Half of a cart's folding floor, this piece carries 735 N of spread cargo and turns up 90 degrees for storage. Measure from the seam and the deck's top. The side panel's inner face is at 289 mm, and a hinge with a 6 mm knuckle has its pin at 286 mm, 3 mm above the deck. Four crossbearers, 40 mm wide and about 265 mm apart, lie under the deck and carry the seam's pins 33.5 mm down; the other half presses against the seam above them. The panels' rims leave 969 mm of length. An axle fork, 42 mm wide, passes under the outer edge 191 mm forward of the middle, with its top 27 mm down. A wire loop is fixed 448 mm rearward and 120 mm from the seam, a strap 14 mm forward and 22 mm from it, and a latch screw on the front end at 200 mm, 15 mm down. Wet, salty use; 3,000 a year.

Folded sheet gives a stiff deck without a large die, so the pan is 1.5 mm 5052-H32, turret punched and bent on a press brake. It is 954 mm long and 283 mm wide, which leaves 6 mm for the hinge knuckle.

The seam flange is 20 mm deep: it meets the other half above the pins. The outer and end flanges are 30 mm deep. The outer one takes the hinge's eight rivets and has a notch, 50 mm wide and 8 mm high, that clears the axle fork by 5 mm. The end flanges run on to 288.5 mm, 0.5 mm short of the side panel, and steady its ends.

Three beads, 840 mm long and 2.5 mm high, stiffen the sheet between the bearers. They rise upward, so the bearers lie on a flat underside, and their 45 degree walls suit a punching tool. Small reliefs at the corners keep the bends from tearing.

CAD program (FreeCAD, mm):

```python
"""Near floor pan. The deck's top lies on z = 0 and the middle flange on y = 0. x runs forward from the pan's middle."""

import math

import FreeCAD as App
import Part
from FreeCAD import Vector

NEAR, FAR = -1, 1
SHEET, BEND_R = 1.5, 1.5
FOLD = SHEET + BEND_R  # outside radius of a brake bend
BED_Y, DECK_Z = 289, 272
RIVET_HOLE = 5.2
KNUCKLE = 6
LEAF_HOLE = 15
PAN_X, PAN_L, PAN_W, PAN_H = 484, 954, BED_Y - KNUCKLE, 30
SEAM_H, HEEL_DROP, HEEL_Y, RELIEF = 20, 7, BED_Y - 0.5, 1
RIB_W, RIB_H = 10, 2.5
PAN_RIB_L, PAN_RIB_Y = 840, [PAN_W / 2 + k * 85 for k in (-1, 0, 1)]
BEARER_PITCH = 265
BEARER_T = 2
STAGGER = (BEARER_T + 0.5) / 2  # ear beside ear, two pairs each way, so that they locate the halves lengthwise
BEARER_X = [(k - 1.5) * BEARER_PITCH + way * STAGGER for k, way in enumerate((1, -1, -1, 1))]
BEARER_RIVETS = [(x, y) for x in (-7.5, 7.5) for y in (32, PAN_W - 15)]
PAN_RIVET_PITCH = 130
PAN_RIVET_X = [(k - 3.5) * PAN_RIVET_PITCH for k in range(8)]
OUTER_Z = DECK_Z + KNUCKLE / 2
LOOP_WIRE = 4
LOOP_W = 38
LOOP_X = 470
LOOP_Y = 120
LOOP_ARM = 22
EYE_R = (RIVET_HOLE + LOOP_WIRE) / 2
LOOP_RIVETS = [(LOOP_ARM - LOOP_X, LOOP_Y + k * (LOOP_W / 2 + EYE_R)) for k in (-1, 1)]
STRAP_AT = (14, 22)
LATCH_Y, LATCH_DROP = 200, PAN_H / 2
KEEPER_M = 4
LATCH_HOLES = {NEAR: KEEPER_M + 0.2, FAR: RIVET_HOLE}
AXLE_X = 293
BLOCK_W = 42
PAN_NOTCH_W = BLOCK_W + 8
PAN_NOTCH_H = 8

X, Y, Z = Vector(1, 0, 0), Vector(0, 1, 0), Vector(0, 0, 1)


def flange(length, height, t=SHEET, radius=BEND_R):
    """A flange that bends up from a sheet's edge: the edge lies along y, the sheet at -x between z = 0 and t."""
    fold = t + radius
    c = math.sqrt(0.5)

    def at(x, z):
        return Vector(x, -length / 2, z)

    profile = [
        Part.Arc(at(0, 0), at(c * fold, fold - c * fold), at(fold, fold)),
        Part.LineSegment(at(fold, fold), at(fold, height)),
        Part.LineSegment(at(fold, height), at(radius, height)),
        Part.LineSegment(at(radius, height), at(radius, fold)),
        Part.Arc(at(radius, fold), at(c * radius, fold - c * radius), at(0, t)),
        Part.LineSegment(at(0, t), at(0, 0)),
    ]
    return Part.Face(Part.Wire([p.toShape() for p in profile])).extrude(Y * length)


def rib(y):
    """A solid rib on z = 0 with 45 degree walls and round ends."""
    half = (PAN_RIB_L - RIB_W) / 2
    top = RIB_W / 2
    base = top + RIB_H
    section = Part.makePolygon([
        Vector(-half, y - base, 0),
        Vector(-half, y + base, 0),
        Vector(-half, y + top, RIB_H),
        Vector(-half, y - top, RIB_H),
        Vector(-half, y - base, 0),
    ])
    ends = [
        Part.makeCone(base, top, RIB_H, Vector(0, 0, 0), Z, 180)
        .rotated(Vector(0, 0, 0), Z, -s * 90)
        .translated(Vector(s * half, y, 0))
        for s in (-1, 1)
    ]
    return Part.Face(section).extrude(X * (2 * half)).multiFuse(ends)


def deck_holes(side):
    return [*[(x + dx, y) for x in BEARER_X for dx, y in BEARER_RIVETS], *([*LOOP_RIVETS, STRAP_AT] if side == NEAR else [])]


side = NEAR

long, wide = PAN_L - 2 * FOLD, PAN_W - 2 * FOLD

pan = Part.makeBox(long, wide, SHEET, Vector(-long / 2, FOLD, -SHEET)).cut([
    Part.makeBox(2 * RELIEF, 2 * RELIEF, SHEET, Vector(x - RELIEF, y - RELIEF, -SHEET))
    for x in (-long / 2, long / 2)
    for y in (FOLD, FOLD + wide)
])

sides = []
for s, height in ((-1, SEAM_H), (1, PAN_H)):
    sides.append(
        flange(long - 2 * RELIEF, height)
        .rotated(Vector(0, 0, 0), X, 180)
        .rotated(Vector(0, 0, 0), Z, s * 90)
        .translated(Vector(0, PAN_W / 2 + s * wide / 2, 0))
    )
    sides.append(
        flange(wide - 2 * RELIEF, PAN_H)
        .rotated(Vector(0, 0, 0), X, 180)
        .rotated(Vector(0, 0, 0), Z, 90 - s * 90)
        .translated(Vector(s * long / 2, PAN_W / 2, 0))
    )
    # heels, which steady the ends of the side panel
    sides.append(
        Part.makeBox(SHEET, HEEL_Y, PAN_H - HEEL_DROP, Vector(s * (PAN_L - SHEET) / 2 - SHEET / 2, 0, -PAN_H))
    )
pan = pan.multiFuse(sides).removeSplitter()

# punched ribs with 45 degree walls, hollow a sheet lower
ribs = [rib(y).removeSplitter() for y in PAN_RIB_Y]
pan = pan.multiFuse(ribs).cut([r.translated(Vector(0, 0, -SHEET)) for r in ribs])

# clears the axle block
pan = pan.cut(
    Part.makeBox(
        PAN_NOTCH_W, 2 * SHEET, 2 * PAN_NOTCH_H,
        Vector(side * (AXLE_X - PAN_X) - PAN_NOTCH_W / 2, PAN_W - SHEET, -PAN_H - PAN_NOTCH_H),
    )
)

holes = [Part.makeCylinder(RIVET_HOLE / 2, SHEET, Vector(x, y, -SHEET), Z) for x, y in deck_holes(side)]
holes += [
    Part.makeCylinder(RIVET_HOLE / 2, SHEET, Vector(x, PAN_W, OUTER_Z - LEAF_HOLE - DECK_Z), -Y)
    for x in PAN_RIVET_X
]
holes.append(
    Part.makeCylinder(LATCH_HOLES[side] / 2, SHEET, Vector(-side * PAN_L / 2, LATCH_Y, -LATCH_DROP), X * side)
)
pan = pan.cut(holes)

result = pan.removeSplitter()
Part.show(result)
```
